Please design the swinging jaw of our locking pliers. Origin at its main pivot, x toward the tips, y toward the opposite jaw.

It turns on a 7 mm pin at the origin, between frame walls 6.4 mm apart. A second 7 mm pin at (2.5, -32.5) joins it to the hand lever, whose walls are also 6.4 mm apart. A return spring of 0.8 mm wire hooks in at (0.5, -18.5) and pulls with up to 25 N; its hook is closed by bending after it is threaded through.

The opposite jaw passes 11 mm above the main pivot. Its tip meets this one at x = 60, and it has a toothed hollow of 20 mm radius and a toothed flat 8.5 mm long.

The bite is 3 kN at x = 39. That puts up to 5.4 kN on the main pin and 4.1 kN on the second. The work is pipe, sheet and nuts up to class 8, in damp places with little oil. Nothing may be wider than 16 mm. We make 200,000 a year.

The three points of load, at the teeth and the two pins, set the shape: a triangular web with a toothed pad along one side. I forge it in 42CrMo4 with 5 degrees of draft, harden it to 50 HRC to bite class 8 nuts, and plate it with nickel.

The web is ground to 6 mm where it runs between the walls, leaving 0.2 mm a side. Both pin holes are 7.2 mm, for 0.2 mm of play and a film of oil. At the main pin the bearing pressure is 5,400 / (7 × 6) = 129 MPa. The boss round that pin reaches at most 9 mm from its centre, so it turns clear under the opposite jaw.

The spring's eye is 6.5 mm, much wider than the wire, to leave room for the hook to be bent shut.

The pad mirrors the opposite jaw's hollow and flat and is 13.5 mm wide, narrowing to 11 mm at the tip. Its teeth run straight across, so they can be broached in one stroke.

The part in CadQuery (millimetres):

```python
"""Moving jaw."""

from math import acos, cos, degrees, radians, sin, sqrt, tan
import cadquery as cq

WEB = 6  # the jaw's thickness where it turns between the walls
PIVOT = 7.2  # the oiled bores for both pins: 3 kN between the jaws puts 5.4 kN on the main one
B = (2.5, -32.5)  # the hand lever's pin
REACH = 60
MOVING_JAW = [(60, 1, 1.5), (60, -6.5, 10), (45, -21.5, 30), (22, -29.8, 40), (8.5, -42, 8), (-6, -41, 8), (-5.8, -25, 20), (-7.2, -19, 10), (-5, -11, 10),
              (-10.5, 3.5, 7.5), (2.5, 10.5, 7.5), (14.5, -2.8, 1.5), (24.6, -1.4, 1.5), (25.6, 2.5, 2), (39.5, -4.5, 18), (52, 1, 3)]
EYE, EYE_D = (0.5, -18.5), 6.5
DRAFT, EDGE_R, PAD_R, COVE_R = 5, 1, 1.2, 3
PAD = [(-35.5, -5, 2), (-35, 5, 8), (-26, 12, 14), (-10, 11, 40), (6, 3.5, 2), (6, -5, 2)]
PAD_L, PAD_W, TAPER_L, PAD_TIP_W = 36, 13.5, 25, 11
ARC_R, GULLETS, GULLET_STEP, GULLET_D, GULLET_DEPTH = 20, 7, 11, 4, 1.1  # coarse teeth for round work
FLAT_L, FINE_GULLETS, FINE_PITCH, FINE_D, FINE_DEPTH = 8.5, 4, 2, 2, 0.5  # fine teeth for sheet
ARC_SPAN = GULLETS * GULLET_STEP
ARC_CENTRE = cq.Vector(-FLAT_L - ARC_R * sin(radians(ARC_SPAN / 2)), -ARC_R * cos(radians(ARC_SPAN / 2)))


def outline(corners):
    """A closed outline through (x, y, radius) corners."""
    arcs = []
    for i, (x, y, r) in enumerate(corners):
        corner = cq.Vector(x, y)
        before = (cq.Vector(*corners[i - 1][:2]) - corner).normalized()
        after = (cq.Vector(*corners[(i + 1) % len(corners)][:2]) - corner).normalized()
        half = before.getAngle(after) / 2
        middle = corner + (before + after).normalized() * (r / sin(half) - r)
        arcs.append((corner + before * (r / tan(half)), middle, corner + after * (r / tan(half))))
    sketch = cq.Workplane("XY").moveTo(arcs[-1][2].x, arcs[-1][2].y)
    for start, middle, end in arcs:
        sketch = sketch.lineTo(start.x, start.y).threePointArc(middle, end)
    return sketch.close()


def forging(corners, web):
    """A jaw as forged: a drafted web with a pad raised on each side, and stock for the teeth."""
    relief = (
        outline(PAD)
        .extrude(PAD_W / 2, taper=2 * DRAFT)
        .faces(">Z").edges().fillet(PAD_R)
        .union(cq.Workplane("XY").box(4 * REACH, 4 * REACH, web))
        .edges(cq.selectors.BoxSelector((-REACH, -REACH, web / 2 - 0.1), (REACH, REACH, web / 2 + 0.1)))
        .fillet(COVE_R)
        .mirror("XZ")
        .translate((REACH, 0, 0))
    )
    jaw = (
        outline(corners)
        .extrude(PAD_W / 2 + 0.2, taper=DRAFT)
        .intersect(relief)
        .faces().filter(lambda f: f.BoundingBox().zmin < 0.1 < f.Center().z)
        .edges().filter(lambda e: e.BoundingBox().zmin > 0.1)
        .fillet(EDGE_R)
    )
    # the pads thin towards the tip
    drop = (PAD_W - PAD_TIP_W) / 2
    taper = (
        cq.Workplane("XZ")
        .polyline([
            (REACH - 2 * TAPER_L, PAD_TIP_W / 2 + 2 * drop),
            (REACH + TAPER_L, PAD_TIP_W / 2 - drop),
            (REACH + TAPER_L, PAD_W),
        ])
        .close()
        .extrude(REACH, both=True)
    )
    return jaw.cut(taper).mirror("XY", union=True)


def mouth():
    """What is cut across a pad: a flat, a hollow arc, and round gullets in both."""

    def polar(radius, angle):
        return (ARC_CENTRE.x + radius * cos(radians(angle)), ARC_CENTRE.y + radius * sin(radians(angle)))

    cut = cq.Workplane("XY").moveTo(PAD_L, -2 * ARC_R).lineTo(PAD_L, 0)

    half = sqrt((FINE_D / 2) ** 2 - (FINE_D / 2 - FINE_DEPTH) ** 2)
    for i in range(FINE_GULLETS):
        x = -FLAT_L / 2 + ((FINE_GULLETS - 1) / 2 - i) * FINE_PITCH
        cut = cut.lineTo(x + half, 0).threePointArc((x, FINE_DEPTH), (x - half, 0))
    cut = cut.lineTo(-FLAT_L, 0)

    r = ARC_R + GULLET_DEPTH - GULLET_D / 2
    half = degrees(acos((ARC_R**2 + r**2 - (GULLET_D / 2) ** 2) / (2 * ARC_R * r)))
    angle = 90 - ARC_SPAN / 2
    for i in range(GULLETS):
        middle = 90 + (i - (GULLETS - 1) / 2) * GULLET_STEP
        cut = (
            cut.threePointArc(polar(ARC_R, (angle + middle - half) / 2), polar(ARC_R, middle - half))
            .threePointArc(polar(ARC_R + GULLET_DEPTH, middle), polar(ARC_R, middle + half))
        )
        angle = middle + half
    end = 90 + ARC_SPAN / 2
    cut = cut.threePointArc(polar(ARC_R, (angle + end) / 2), polar(ARC_R, end))

    return cut.lineTo(-PAD_L, 0).lineTo(-PAD_L, -2 * ARC_R).close().extrude(PAD_W, both=True)


result = (
    forging(MOVING_JAW, WEB)
    .cut(mouth().mirror("XZ").translate((REACH, 0, 0)))
    .copyWorkplane(cq.Workplane("XY", origin=(0, 0, PAD_W)))
    .pushPoints([(0, 0), B])
    .hole(PIVOT)
    .pushPoints([EYE])
    .hole(EYE_D)
)
```
